- Body of a drill press vise: holds the fixed jaw plate, guides the sliding jaw, takes the screw's thrust.
- Datum: x from the centre, y from the handle end, z from the table.
- Table: 18 mm T-slots, M16 bolts.
- Jaw: sole at z 31.5. Tongue 38.85 wide, y 43.5 to 273.5. Keeper below it 52 wide, 10 thick, top at z 14.85, y 44.5 to 286. The jaw's back must stop at y 75.5, z 44.
- Screw: 22.2 diameter, z 56.
- Nut unit: 37.5 diameter, 48.25 long, fitted from below; thrusts toward the handle at y 18, floats 1.4; the nut backs onto a flat wall at x −19.5.
- M8 stop screw from the left at y 43, z 65.
- Plate: back at y 284, lower edge z 39, M6 screws at x ±55, z 62.5.
- Load: 5 kN between plate (up to z 80) and nut.
- Oil, chips; 3,000 a year.

The base must hold 5 kN between two upright ends and guide a jaw between them, so bed, fixed jaw and nut housing are one sand casting in cast iron, milled where parts run.

A 39 mm slot guides the tongue. Below it a 54 mm track leaves lips 16.5 mm thick, with their undersides at z 15, which gives the keeper 0.15 mm play. The rails beside the track are 49.2 mm wide and 31.5 mm high, and 29 mm in the relief just before the fixed jaw. 5 kN at z 80 acts 65.5 mm above their middle there and bends them to about 24 MPa.

The nut pocket is 50 mm long and open below, so the nut unit goes in whole. Its front corners are cut wider, which leaves a flat thrust face 31 mm across. The wall there is about 13 mm thick, and the side walls are about 14 mm at screw height. The 22.5 mm bores carry the screw in both end walls.

Four open slots, 17.5 mm wide, take the bolts in feet 17.5 mm thick.

The part in FreeCAD (millimetres):

```python
"""Base."""

import FreeCAD as App
import Part
from FreeCAD import Vector
from math import radians, sin, tan

WIDTH, LENGTH, BED_Z, FOOT_Z = 152.4, 340, 31.5, 17.5
STEP_Z, STEP_Y, STEP_FOOT_Y, WAYS_Y, RELIEF_W = 29, 70, 63, 85, 9
DRAFT, CAST_R, ROOT_R, EDGE_R, CUTTER_R = 1.5, 3, 2, 1, 8
SLOT_W, TUNNEL_W, TUNNEL_Z, MOUTH_R = 39, 56, 37.5, 5
SLOT_END_Y, TUNNEL_L, TRACK_W, TRACK_Z, TRACK_END_Y = 279, 42, 54, 15, 292  # slot ends and keeper track
BOLT_SLOT_W = 17.5  # takes the M16 or 5/8 in tee bolts of an 18 mm T-slot table, or smaller ones with a clamping washer
SIDE_SLOT = (57, 26.5)
REAR_SLOT = (53, 327.5)
HOUSING_Z, HOUSING_R = 82, 4
HOUSING_FOOT, HOUSING_TOP = (71, 4, 76.5), (65, 9, 74)  # width, front y, rear y
PAD_Y, PAD_Z, PAD_TOP_W, PAD_FOOT_W, PAD_SLOPE = 3.5, 73.5, 29, 42, 25
SIDE_SCREW_Z, SIDE_SCREW_L, SIDE_SEAT_X, SIDE_SEAT_D = 65, 25, -31.5, 16  # spot face under the locknut
POCKET_L, POCKET_Y, POCKET_Z, THRUST_W = 50, 43, 76, 47  # nut pocket, as wide as the slot but for its thrust wall
FIXED_FACE_Y, PLATE_T, PLATE_Z, LEDGE = 274, 10, 39, 4
JAW_TOP_Z, JAW_STEP_Z, JAW_TOP_T, JAW_STEP_T, JAW_NECK_T, JAW_LEAN = 82, 78.5, 9, 13, 18.5, 6.5
PLATE_SCREW_X = 55
PLATE_SCREW_Z = 62.5
PLATE_GRIP = 12
COUNTERBORE_D = 12
M6_CLEAR = 6.6
M8 = 8
AXIS_Z = 56
BORE_D = 22.5
PLATE_SCREWS = [(x, PLATE_SCREW_Z) for x in (-PLATE_SCREW_X, PLATE_SCREW_X)]
POCKET_ENDS = (POCKET_Y - POCKET_L / 2, POCKET_Y + POCKET_L / 2)
FIXED_SEAT_Y = FIXED_FACE_Y + PLATE_T
SLOPE = tan(radians(DRAFT))


def rounded_wire(corners):
    """Closed wire through corners given as (point, radius); radius 0 leaves a corner sharp."""
    spans = []
    for i, (p, r) in enumerate(corners):
        if not r:
            spans.append([p])
            continue
        a = (corners[i - 1][0] - p).normalize()
        b = (corners[(i + 1) % len(corners)][0] - p).normalize()
        half = a.getAngle(b) / 2
        middle = (a + b).normalize() * (r / sin(half) - r)
        spans.append([p + a * (r / tan(half)), p + middle, p + b * (r / tan(half))])
    edges = []
    for i, span in enumerate(spans):
        if len(span) == 3:
            edges.append(Part.Arc(*span).toShape())
        edges.append(Part.LineSegment(span[-1], spans[(i + 1) % len(spans)][0]).toShape())
    return Part.Wire(edges)


def slot_wire(a, b, r):
    """Slot around the arc centres a and b, level with the XY plane."""
    along = (b - a).normalize() * r
    across = Vector(-along.y, along.x, 0)
    return Part.Wire([
        Part.LineSegment(a - across, b - across).toShape(),
        Part.Arc(b - across, b + along, b + across).toShape(),
        Part.LineSegment(b + across, a + across).toShape(),
        Part.Arc(a + across, a - along, a - across).toShape(),
    ])


def jaw_outline(seat, way, foot):
    """Top and back of either jaw as (y, z), from the plate seat down to the height of its foot."""
    steps = [(0, JAW_TOP_Z), (JAW_TOP_T, JAW_TOP_Z - JAW_TOP_T * SLOPE), (JAW_STEP_T, JAW_STEP_Z),
             (JAW_NECK_T, JAW_STEP_Z - (JAW_NECK_T - JAW_STEP_T) * SLOPE), (JAW_NECK_T + (JAW_STEP_Z - foot) * tan(radians(JAW_LEAN)), foot)]
    return [(seat + way * t, z) for t, z in steps]


def base_blank():
    """The outside of the base."""
    relief_y, lean = FIXED_SEAT_Y - LEDGE, FOOT_Z * SLOPE
    back = jaw_outline(FIXED_SEAT_Y, 1, FOOT_Z)
    side = [
        (0, 0, 0), (LENGTH, 0, 0), (LENGTH - lean, FOOT_Z, EDGE_R),
        (*back[4], CAST_R), (*back[3], EDGE_R), (*back[2], CAST_R), (*back[1], CAST_R), (*back[0], 0),
        (FIXED_SEAT_Y, PLATE_Z, 0), (relief_y, PLATE_Z, 0),
        (relief_y - 0.3, STEP_Z, ROOT_R), (relief_y - RELIEF_W + 0.2, STEP_Z, ROOT_R),
        (relief_y - RELIEF_W, BED_Z, 0), (WAYS_Y, BED_Z, 0), (WAYS_Y - 0.2, STEP_Z, ROOT_R),
        (STEP_Y, STEP_Z, CAST_R), (STEP_FOOT_Y, FOOT_Z, CAST_R), (lean, FOOT_Z, EDGE_R),
    ]
    wire = rounded_wire([(Vector(-WIDTH / 2, y, z), r) for y, z, r in side])
    blank = Part.Face(wire).extrude(Vector(WIDTH, 0, 0))

    # Nut housing, blended into the feet
    sections = []
    for z, (w, front, rear) in ((FOOT_Z, HOUSING_FOOT), (HOUSING_Z, HOUSING_TOP)):
        sections.append(Part.makePolygon([
            Vector(-w / 2, front, z), Vector(w / 2, front, z),
            Vector(w / 2, rear, z), Vector(-w / 2, rear, z), Vector(-w / 2, front, z)]))
    housing = Part.makeLoft(sections, True)
    housing = housing.makeFillet(HOUSING_R, [e for e in housing.Edges if e.CenterOfMass.z > FOOT_Z + 1])
    blank = blank.fuse(housing).removeSplitter()
    # The foot edges run on tangentially all around the housing
    foot = Part.Vertex(HOUSING_FOOT[0] / 2, POCKET_Y, FOOT_Z)
    blank = blank.makeFillet(CAST_R, [min(blank.Edges, key=lambda e: e.distToShape(foot)[0])])

    # Pad where the screw enters
    depth = 6
    face = Part.makePolygon([
        Vector(-PAD_FOOT_W / 2, TUNNEL_Z - 1, 0), Vector(PAD_FOOT_W / 2, TUNNEL_Z - 1, 0),
        Vector(PAD_TOP_W / 2, PAD_Z, 0), Vector(-PAD_TOP_W / 2, PAD_Z, 0),
        Vector(-PAD_FOOT_W / 2, TUNNEL_Z - 1, 0)])
    root = face.makeOffset2D(depth * tan(radians(PAD_SLOPE)), 2).Wires[0]
    pad = Part.makeLoft([face, root.translated(Vector(0, 0, -depth))], True)
    pad.Placement = App.Placement(Vector(0, PAD_Y, 0), App.Rotation(Vector(1, 0, 0), 90 - DRAFT / 1.5))
    blank = blank.fuse(pad).removeSplitter()
    pad_edges = []
    for e in blank.Edges:
        c = e.CenterOfMass
        if abs(c.x) < PAD_FOOT_W / 2 and c.y < HOUSING_TOP[1] and TUNNEL_Z < c.z < PAD_Z + 3:
            pad_edges.append(e)
    blank = blank.makeFillet(EDGE_R, pad_edges)

    # Bolt slots
    up = Vector(0, 0, FOOT_Z + 1)
    slots = []
    for way in (-1, 1):
        for (x, y), (dx, dy) in ((SIDE_SLOT, (60, 0)), (REAR_SLOT, (0, 60))):
            a, b = Vector(way * x, y, 0), Vector(way * (x + dx), y + dy, 0)
            top_r = BOLT_SLOT_W / 2 + up.z * tan(radians(DRAFT / 1.5))
            slots.append(Part.makeLoft([slot_wire(a, b, BOLT_SLOT_W / 2), slot_wire(a + up, b + up, top_r)], True))
    blank = blank.cut(slots)
    # Round ends of the slots on top of the feet
    slot_ends = []
    for e in blank.Edges:
        c = e.CenterOfMass
        at_side = abs(c.y - SIDE_SLOT[1]) < 0.1
        at_rear = abs(abs(c.x) - REAR_SLOT[0]) < 0.1 and c.y > FIXED_SEAT_Y
        if abs(c.z - FOOT_Z) < 0.01 and (at_side or at_rear):
            slot_ends.append(e)
    return blank.makeFillet(EDGE_R, slot_ends)


def tunnel():
    """The passage under the front of the housing, with its mouth rounded at the feet."""
    foot_x, top_x = TUNNEL_W / 2, TUNNEL_W / 2 - TUNNEL_Z * SLOPE
    end = rounded_wire([
        (Vector(-foot_x, 0, 0), 0), (Vector(foot_x, 0, 0), 0),
        (Vector(top_x, 0, TUNNEL_Z), CAST_R), (Vector(-top_x, 0, TUNNEL_Z), CAST_R)])
    room = Part.Face(end).extrude(Vector(0, TUNNEL_L, 0))
    room = room.makeFillet(ROOT_R, [e for e in room.Edges
                                    if e.CenterOfMass.y > TUNNEL_L - 0.01 and e.CenterOfMass.z > TUNNEL_Z - 0.01])

    x, y, height = TUNNEL_W / 2 + MOUTH_R, MOUTH_R, FOOT_Z + CAST_R
    inset = height * SLOPE
    mouth = Part.makeWedge(-x, 0, -y, -y + inset, -x + inset, x, height, y, y - inset, x - inset)
    mouth.rotate(Vector(0, 0, 0), Vector(1, 0, 0), 90)
    for side_x in (-x, x):
        mouth = mouth.cut(Part.makeCone(MOUTH_R, MOUTH_R + inset, height, Vector(side_x, MOUTH_R + 0.2, 0)))
    return room.fuse(mouth).removeSplitter()


base = base_blank().cut(tunnel())

# Keeper track, slot and nut pocket, milled from below
front, rear = POCKET_ENDS
for w, start, end, top in ((TRACK_W, front, TRACK_END_Y, TRACK_Z), (SLOT_W, front, SLOT_END_Y, TUNNEL_Z), (SLOT_W, front, rear, POCKET_Z)):
    outline = rounded_wire([(Vector(x, y, 0), CUTTER_R)
                            for x, y in ((-w / 2, start), (w / 2, start), (w / 2, end), (-w / 2, end))])
    base = base.cut(Part.Face(outline).extrude(Vector(0, 0, top))).removeSplitter()
thrust_x = THRUST_W / 2 - CUTTER_R
thrust = slot_wire(Vector(-thrust_x, front + CUTTER_R, 0), Vector(thrust_x, front + CUTTER_R, 0), CUTTER_R)
base = base.cut(Part.Face(thrust).extrude(Vector(0, 0, POCKET_Z))).removeSplitter()

# Screw bores, side screw with its spot face, plate screws
base = base.cut(Part.makeCylinder(BORE_D / 2, WAYS_Y, Vector(0, 0, AXIS_Z), Vector(0, 1, 0)))
side_start = Vector(SIDE_SEAT_X - 5, POCKET_Y, SIDE_SCREW_Z)
base = base.cut(Part.makeCylinder(SIDE_SEAT_D / 2, 5, side_start, Vector(1, 0, 0)))
base = base.cut(Part.makeCylinder(M8 / 2, SIDE_SCREW_L, side_start, Vector(1, 0, 0)))
for x, z in PLATE_SCREWS:
    screw_start = Vector(x, FIXED_SEAT_Y + 2 * PLATE_GRIP, z)
    base = base.cut(Part.makeCylinder(COUNTERBORE_D / 2, PLATE_GRIP, screw_start, Vector(0, -1, 0)))
    base = base.cut(Part.makeCylinder(M6_CLEAR / 2, 2 * PLATE_GRIP, screw_start, Vector(0, -1, 0)))

result = base.removeSplitter()
Part.show(result)
```
